Two side walls close the machine space on a freezer's roof and carry its lid, front header and rear cover. Each stands on the roof, flush with the cabinet's outside face. Distances are inboard from that face, back from the cabinet's front (total depth 775), and up from the roof.

- Roof: 3.6 mm pilot holes 33.5 inboard, at 130, 387.5 and 645 back.
- Lid: underside 357 up; 4.8 mm holes 11 inboard, at 60, 387.5 and 715 back.
- Header: M4 threads 13.5 inboard, 60 and 300 up; their heads stand 1 mm behind the front plane.
- Rear cover: inner face at 775 back; 4.8 mm holes 11 inboard, 90 and 268 up.

On the right a hinge plate 12.7 mm thick lies on the roof from 5.5 inboard, up to 39 back; its tail, from 48.5 inboard, runs to 118 back. Lid and rear cover must come off for service. The panel needs an earth connection. 6,000 a year.

One panel can serve left and right if its two ends are alike, so I make it symmetrical about its middle and give both end flanges the holes for header and rear cover. Half of them stay unused.

It is 0.91 mm steel, laser-cut, flanged on all four edges and powder-coated. The flanges stiffen the thin web and give every neighbour a face to screw to. Lid and rear cover come off often, so their holes are 6.2 mm for M4 rivet nuts. Those nuts have 1 mm heads, and the top and end flanges stand back by that much, so the covers lie flush.

The bottom flange is 45 mm wide to reach the roof's pilots, and still ends 3.5 mm short of the hinge's tail. It is cut away for 45 mm at each end, where the hinge lies. The end flanges start 15.7 mm up, 3 mm above the hinge plate. An earth stud is welded on and masked from the powder.

The model, in build123d:

```python
"""Deck side, as it stands on the right.

x = 0 is the outside face, with inboard towards -X; y = 0 is the middle of the cabinet's depth, 387.5 back from its front,
with +Y to the rear; z = 0 is the roof. The screws' places are the cabinet's: x from its middle, y from its front, z from the floor.
"""

from build123d import *

T = 0.91
T_HINGE = 12.7
CLEAR = 4.8
NUT_HOLE = 6.2
NUT_HEAD = 1
W, D, H = 711, 775, 1996
TOP = 1638
FLANGE = 22
HEAD_BOTTOM = 1640
UP = Rot(0, 0, 0)
FRONT = Rot(90, 0, 0)
REAR = Rot(0, 0, 180) * FRONT
TURNED = Rot(0, 0, 180)


def spots(way, xs, ys, zs):
    return [Pos(x, y, z) * way for x in xs for y in ys for z in zs]


def both(size):
    return -size, size


DECK_SIDES = [Pos(W / 2, D / 2, TOP), Pos(-W / 2, D / 2, TOP) * TURNED]
FLANGE_X = W / 2 - FLANGE / 2
FOOT_SCREWS = spots(UP, both(322), (130, D / 2, D - 130), [TOP + T])
HEADER_SCREWS = spots(REAR, both(342), [NUT_HEAD + T], (HEAD_BOTTOM + 58, H - 58))
DECK_SCREWS = spots(REAR, both(FLANGE_X), [D + T], (TOP + 90, H - 90))
LID_SCREWS = spots(UP, both(FLANGE_X), (60, D / 2, D - 60), [H])


def folded(plane, points, t, start, end, radius=None):
    """Sheet whose middle runs through points, from start to end along the plane's normal."""
    with BuildPart() as sheet:
        with BuildSketch(plane.offset(start)):
            with BuildLine():
                FilletPolyline(*points, radius=(radius or t) + t / 2)
            trace(line_width=t)
        extrude(amount=end - start)
    return sheet.part


def block(xs, ys, zs, mode=Mode.ADD):
    with Locations(Pos(*(sum(span) / 2 for span in (xs, ys, zs)))):
        Box(*(abs(b - a) for a, b in (xs, ys, zs)), mode=mode)


def pierce(home, places, d, depth=34):
    """Holes at places of the product, in the piece that stands at home."""
    with Locations(*[home.inverse() * place for place in places]):
        Cylinder(d / 2, depth, mode=Mode.SUBTRACT)


x, top, end = -T / 2, H - TOP - T - NUT_HEAD, D / 2 - NUT_HEAD
with BuildPart() as side:
    add(folded(Plane.XZ, [(-45, T / 2), (x, T / 2), (x, top - T / 2), (-FLANGE, top - T / 2)], T, *both(end - 2 * T)))
    for s in (-1, 1):  # room for the hinge
        block((-45, -4), (s * (D / 2 - 45), s * D / 2), both(T), Mode.SUBTRACT)
    y = end - T / 2
    add(folded(Plane.XY, [(-FLANGE, -y), (x, -y), (x, y), (-FLANGE, y)], T, T_HINGE + 3, top - 12))
    for home in DECK_SIDES:  # one piece serves left and right
        pierce(home, FOOT_SCREWS + HEADER_SCREWS, CLEAR)
        pierce(home, DECK_SCREWS + LID_SCREWS, NUT_HOLE)

result = side.part
```
